Please design the last gear and shaft of a small servo. Heights are from the underside of its lower bearing, in mm.

It is driven at 2.75:1 by a 12-tooth pinion, module 0.5, 20°, shift +0.35, 11.25 away, from 1.05 to 5.55. Above that pinion a 15.7 wheel turns on the same axis, up to 7.55. The lower bearing, 6 x 12 x 4, has a fixed inner ring (7.7 outside) on a post ending at 3.9; its outer ring turns with the gear. The upper, 6 x 10 x 3, starts at 7.95; its inner ring is 6.9 outside. A sensor blade, split to spring, 3 wide and 1.65 thick, stands from 3.9 to 5.9 and must turn without play.

The horn needs a 25-tooth spline, 5.9 across and 4.4 long, ending at 16.5, and an M3 screw. Stall: 1.72 N m and 86 N sideways at the tip. Room round the teeth: 17.6. 60,000 yearly.

The ratio fixes 33 teeth, with a shift of -0.35 to keep the 11.25 centres. Tooth force is 1.72 / 0.00825 = 208 N; over a 4 mm face the root sees about 350 MPa, so the gear is case-hardened 16MnCr5.

Metal injection moulding gives teeth, spline and sensor slot in one shot. Only the fits are ground: the 5.99 journal, which slides into the upper bearing, and the 11.988 seat, which grips the lower one. That seat is sunk 2.8 into the wheel to save height, inside a rim 1.45 thick, and is relieved over the fixed inner ring.

The shaft's shoulder is 6.55 across. It touches only the upper inner ring and clears the passing wheel by 0.13. The slot is 1.6 wide, so the blade springs into it. The M3 thread is 5 deep; round it the spline carries 1720 × 2.65 / 69.5 = 66 MPa in torsion.

CAD program (build123d, mm):

```python
"""Output gear. z = 0 is the wheel's underside, 1.2 above that of the lower bearing; the spline points up."""

from collections import namedtuple
from functools import cache
from math import asin, atan, cos, hypot, pi, radians, sin, sqrt, tan
from build123d import *

BLEND_R = 0.2
DRAFT = 0.5
Teeth = namedtuple("Teeth", "module count shift width backlash topped", defaults=(0,))
PRESSURE_ANGLE = 20
ROOT_FILLET = 0.38
OUTPUT_WHEEL = Teeth(0.5, 33, -0.35, 4.0, 0.015)


def tip_d(teeth):
    return teeth.module * (teeth.count + 2 + 2 * teeth.shift - 2 * teeth.topped)


def root_d(teeth):
    return teeth.module * (teeth.count - 2.5 + 2 * teeth.shift)


OUTPUT_Z = 29.1
END_PLAY = 0.1
LEAD_IN = 0.3
LEAD_IN_ANGLE = 30
SPLINE_TEETH, SPLINE_D, SPLINE_ROOT_D, SPLINE_LAND, SPLINE_L, SPLINE_TOP = 25, 5.9, 5.3, 0.15, 4.4, 44.4
HORN_SCREW, HORN_PITCH, HORN_SINK_D = 3, 0.5, 4.0
HORN_THREAD_DEEP, HORN_DRILL_DEEP, DRILL_POINT = 5.0, 6.5, 118
SLOT_L, SLOT_W, SLOT_DEEP = 4.0, 1.6, 2.0  # drives the potentiometer
Bearing = namedtuple("Bearing", "bore d width inner_ring_d outer_ring_d")
UPPER_BEARING, LOWER_BEARING = Bearing(6, 10, 3, 6.9, 8.9), Bearing(6, 12, 4, 7.7, 10.7)
UPPER_BEARING_Z, LOWER_SEAT_DEEP, SHAFT_SHOULDER_D, RING_RELIEF = 35.85, 2.8, 6.55, 0.2
SHAFT_SHOULDER_Z = UPPER_BEARING_Z - END_PLAY
STEEL_PRESS, RING_PLAY = 0.012, 0.01
JOURNAL_D = UPPER_BEARING.bore - RING_PLAY
LOWER_SEAT_D = LOWER_BEARING.d - STEEL_PRESS
UP = (Align.CENTER, Align.CENTER, Align.MIN)
DOWN = (Align.CENTER, Align.CENTER, Align.MAX)


def level(z):
    return Plane.XY.offset(z)


def boss(x, z, d, amount, angle, mode=Mode.ADD, y=0):
    """A round, drafted boss or hole."""
    with Locations((x, y, z)):
        narrow, way = d / 2 - abs(amount) * tan(radians(angle)), (180 * (amount < 0), 0, 0)
        if angle:
            Cone(d / 2, narrow, abs(amount), align=UP, rotation=way, mode=mode)
        else:
            Cylinder(d / 2, abs(amount), align=UP, rotation=way, mode=mode)


@cache
def toothed(teeth):
    """Involute teeth with rounded roots, the first on +x"""
    angle, pitch_r, fillet_r = radians(PRESSURE_ANGLE), teeth.module * teeth.count / 2, ROOT_FILLET * teeth.module
    base_r, root_r, tip_r = pitch_r * cos(angle), root_d(teeth) / 2, tip_d(teeth) / 2
    thick = teeth.module * (pi / 2 + 2 * teeth.shift * tan(angle)) - teeth.backlash
    base_half = thick / (2 * pitch_r) + tan(angle) - angle

    def polar(r, turn):
        return Vector(r * cos(turn), r * sin(turn))

    def flank(roll):
        return polar(base_r * hypot(1, roll), base_half - roll + atan(roll))

    # the fillet touches the root circle and the flank, which is radial below the base circle
    centre_r, last = root_r + fillet_r, sqrt(tip_r**2 - base_r**2) / base_r
    radial = centre_r < hypot(base_r, fillet_r)
    if radial:
        first, centre_turn = 0, base_half + asin(fillet_r / centre_r)
        touch = polar(sqrt(centre_r**2 - fillet_r**2), base_half)
    else:
        roll = sqrt(centre_r**2 - base_r**2) / base_r
        first, centre_turn = roll - fillet_r / base_r, base_half + fillet_r / base_r - roll + atan(roll)
        touch = flank(first)
    points = [flank(first + k * (last - first) / 4) for k in range(5)]
    foot, pitch = polar(root_r, centre_turn), 2 * pi / teeth.count
    with BuildLine() as tooth:
        ThreePointArc(*points[:3])
        ThreePointArc(*points[2:])
        if radial:
            Line(touch, points[0])
        RadiusArc(touch, foot, fillet_r)
        mirror(about=Plane.XZ)
        ThreePointArc(points[-1], (tip_r, 0), (points[-1].X, -points[-1].Y))
        ThreePointArc(foot, polar(root_r, pitch / 2), polar(root_r, pitch - centre_turn))
    with BuildSketch() as gear:
        make_face([turn * edge for turn in PolarLocations(0, teeth.count) for edge in tooth.edges()])
    return gear.sketch


stock = 0.0

top, shoulder, recess = SPLINE_TOP - OUTPUT_Z, SHAFT_SHOULDER_Z - OUTPUT_Z, LOWER_SEAT_DEEP + RING_RELIEF
run_out, seat_r = (JOURNAL_D - SPLINE_ROOT_D) / 2, LOWER_SEAT_D / 2 - stock
with BuildPart() as gear:
    extrude(toothed(OUTPUT_WHEEL), OUTPUT_WHEEL.width)
    boss(0, OUTPUT_WHEEL.width, SHAFT_SHOULDER_D, shoulder - OUTPUT_WHEEL.width, DRAFT)
    boss(0, shoulder, JOURNAL_D + 2 * stock, top - SPLINE_L - shoulder, DRAFT if stock else 0)

    # the serrations run out in a cone on the journal
    with BuildSketch(level(top - SPLINE_L)):
        Circle(SPLINE_ROOT_D / 2)
        with PolarLocations(SPLINE_ROOT_D / 2 - 0.05, SPLINE_TEETH):
            foot, high = pi * SPLINE_ROOT_D / SPLINE_TEETH - 0.05, (SPLINE_D - SPLINE_ROOT_D) / 2 + 0.05
            Polygon((0, -foot / 2), (high, -SPLINE_LAND / 2), (high, SPLINE_LAND / 2), (0, foot / 2), align=None)
    extrude(amount=SPLINE_L)
    with Locations((0, 0, top - SPLINE_L)):
        Cone(JOURNAL_D / 2, SPLINE_ROOT_D / 2 - 0.1, run_out + 0.1, align=UP)
    with BuildSketch(Plane.XZ):
        Polygon((SPLINE_D / 2 - BLEND_R, top), (SPLINE_D / 2 + BLEND_R, top - 2 * LEAD_IN), (SPLINE_D / 2 + BLEND_R, top), align=None)
    revolve(axis=Axis.Z, mode=Mode.SUBTRACT)
    with Locations((0, 0, top)):
        drill_r = (HORN_SCREW - HORN_PITCH) / 2
        CounterSinkHole(drill_r - 2 * stock, HORN_SINK_D / 2, HORN_DRILL_DEEP, 90)
        if not stock:
            Hole(HORN_SCREW / 2, HORN_THREAD_DEEP)
            with Locations((0, 0, -HORN_DRILL_DEEP)):
                Cone(0, drill_r, drill_r / tan(radians(DRILL_POINT / 2)), align=DOWN, mode=Mode.SUBTRACT)

    # seat of the lower bearing, 12 across, relieved over its inner ring, and the potentiometer's slot
    Cylinder(seat_r, LOWER_SEAT_DEEP, align=UP, mode=Mode.SUBTRACT)
    boss(0, 0, LOWER_SEAT_D + 2 * LEAD_IN * tan(radians(LEAD_IN_ANGLE)), 2 * LEAD_IN, LEAD_IN_ANGLE, Mode.SUBTRACT)
    Cylinder(LOWER_BEARING.outer_ring_d / 2, recess, align=UP, mode=Mode.SUBTRACT)
    with BuildSketch(level(recess)):
        SlotOverall(SLOT_L, SLOT_W)
    extrude(amount=SLOT_DEEP, mode=Mode.SUBTRACT)
    chamfer(gear.faces().filter_by(Plane.XY).filter_by_position(Axis.Z, recess - 0.01, recess + 0.01)[0].inner_wires()[0].edges(), LEAD_IN)

result = gear.part
```
